Each end of an air cylinder's stroke needs a cushion between the piston and the metal end piece. The same cushion should serve both ends. Heights are from the floor of its recess.
- The recess is 24 mm across and 1.5 mm deep, with an undercut of 24.8 mm over the first 0.8 mm.
- The piston's flat face must come to rest at 2.5 mm.
- At one end a 16 mm rod passes through the middle, and it must not rub.
- Each stop brings up to 0.29 J, with a peak force of about 2.2 kN.
- When the piston rests on the cushion, air must still reach the middle of its face, so that it starts with full force.
- It must stay in place without glue, at 5 to 60 °C.
- 6,000 a year.

The job asks for an elastic ring that holds itself in. Injection-moulded TPU does this in one shot, and 6,000 a year carries a simple mould that parts at the flat base.

The ring is 23.9 mm outside and 18 mm inside, which leaves 1 mm all round the rod. A bead at the base, 24.7 mm across and 0.75 mm thick, is squeezed through the 24 mm mouth and springs out into the undercut.

It is 2.5 mm high, so 1 mm stands proud of the recess. The top edges have 0.5 mm chamfers. Four radial slots, 2 mm wide and 0.7 mm deep, lead air to the area inside the ring; without them the ring would seal that area off.

After chamfers and slots the piston meets about 113 mm², so the peak force makes 2200 / 113 = 19 MPa.

CAD program (CadQuery, mm):

```python
"""Bumper. z = 0 is the floor of its recess."""

import cadquery as cq

LEAD = 0.5  # chamfer on the top edges
BUMPER_D, BUMPER_BORE, BUMPER_PROUD = 24, 18, 1
BUMPER_SEAT_DEPTH = 1.5
BUMPER_BEAD_D, BUMPER_BEAD_T = 24.8, 0.8
BUMPER_PLAY = 0.1
BUMPER_SLOTS, BUMPER_SLOT_W, BUMPER_SLOT_DEPTH = 4, 2, 0.7  # let the air onto the whole piston while it rests on a bumper


def step(d, z0, z1, rear=0.0, front=0.0):
    """One diameter of a contour from z0 to z1, chamfered at either end; a bore's chamfers are negative."""
    start = [(d - 2 * rear, z0), (d, z0 + abs(rear))] if rear else [(d, z0)]
    end = [(d, z1 - abs(front)), (d - 2 * front, z1)] if front else [(d, z1)]
    return start + end


def section(points):
    """A closed half section through (diameter, z) points."""
    return cq.Workplane("XZ").polyline([(d / 2, z) for d, z in points]).close()


height = BUMPER_SEAT_DEPTH + BUMPER_PROUD
bead = BUMPER_BEAD_T - BUMPER_PLAY / 2
bumper = section(
    step(BUMPER_BEAD_D - BUMPER_PLAY, 0, bead)
    + step(BUMPER_D - BUMPER_PLAY, bead, height, front=LEAD)
    + step(BUMPER_BORE, 0, height, front=-LEAD)[::-1]
).revolve(360, (0, 0, 0), (0, 1, 0))
slots = (
    cq.Workplane("XY", origin=(0, 0, height))
    .polarArray((BUMPER_D + BUMPER_BORE) / 4, 45, 360, BUMPER_SLOTS)
    .rect(BUMPER_D - BUMPER_BORE, BUMPER_SLOT_W)
    .extrude(-BUMPER_SLOT_DEPTH)
)

result = bumper.cut(slots)
```
